This cross wall stands in the welded frame of a load-carrying robot, between two rails whose inner faces are at x = ±190, on a floor plate whose top is at z = 35. It holds the rear end of a 25 mm pivot pin at x = 0, z = 82, which must line up with a second wall 108 mm ahead; the pin brings up to 2.9 kN upward. A lift drive's housing bears on its rear face from x = 62 to 124 and pushes forward with about 10 kN. That housing is held by M8 screws at x = 76 and 106, z = 150. A 6 mm gusset, its underside at z = 165, is welded to the front face and leads the push into the right rail. A computer shelf hangs on three M5 screws at x = -132, -45 and 36, z = 147.5. The frame is built 800 times a year.

Most of the 10 kN only passes through this wall on its way to the gusset, so a flat plate is enough. It is laser cut from 6 mm S355 and welded to the rails and the floor. It reaches up to z = 180, which leaves 9 mm above the gusset for the weld.

The pin's hole is reamed after welding, in one line with the wall ahead. Finished earlier, the two would no longer be coaxial. The pin presses on it with 2,900 / (25 x 6) = 19 MPa, so it needs no boss.

Screw holes are plain clearance holes, 9 mm for the housing and 5.5 mm for the shelf. Two windows, 115 x 66 and 36 x 90 mm, keep 37 mm away from the pin's hole and 25 mm from the housing's screws, and leave the edges whole for welding.

The model, in build123d:

```python
"""Bulkhead, drawn lying on its rear face: the model's x is the frame's x, its y is the frame's height z, and its z runs forward from the rear face."""

from build123d import *

BASE_Z = 30
BASE_T = 5
WEB_T = 6
WEB_TOP = 180
FLOOR = BASE_Z + BASE_T
RAIL_X = 190
WINDOW_R = 14
BEAM_Z = 82
PIVOT_D = 25
HOUSING_SCREW_X = (76, 106)
HOUSING_SCREW_Z = 150
SHELF_SCREW_Z = 147.5
SHELF_SCREW_X = (-132, -45, 36)
CLEAR = {3: 3.4, 4: 4.5, 5: 5.5, 6: 6.6, 8: 9}
UP = (0, 0, 1)


def rounded(points, radius=0):
    """A polygon with round corners; a point's third number is its own radius."""
    with BuildSketch(mode=Mode.PRIVATE) as shape:
        with BuildLine():
            Polyline([p[:2] for p in points], close=True)
        make_face()
        for p in points:
            if r := p[2] if len(p) > 2 else radius:
                fillet(shape.vertices().sort_by_distance((*p[:2], 0))[0], r)
    return shape.sketch


def oblong(x0, x1, y0, y1, radius=0):
    return rounded([(x0, y0), (x1, y0), (x1, y1), (x0, y1)], radius)


def raise_up(sketch, height, z=0, mode=Mode.ADD):
    extrude(Pos(0, 0, z) * sketch, amount=height, dir=UP, mode=mode)


def holes(d, points):
    with Locations(*points):
        Hole(d / 2)


SHELF_SCREWS = [(x, SHELF_SCREW_Z) for x in SHELF_SCREW_X]


def windows(rows, radius=WINDOW_R):
    for row in rows:
        raise_up(oblong(*row, radius), 50, -10, Mode.SUBTRACT)


with BuildPart() as plate:
    raise_up(oblong(-RAIL_X, RAIL_X, FLOOR, WEB_TOP), WEB_T)
    windows([(-165, -50, 60, 126), (136, 172, 60, 150)])
    holes(PIVOT_D, [(0, BEAM_Z)])
    holes(CLEAR[8], [(x, HOUSING_SCREW_Z) for x in HOUSING_SCREW_X])
    holes(CLEAR[5], SHELF_SCREWS)

result = plate.part
```
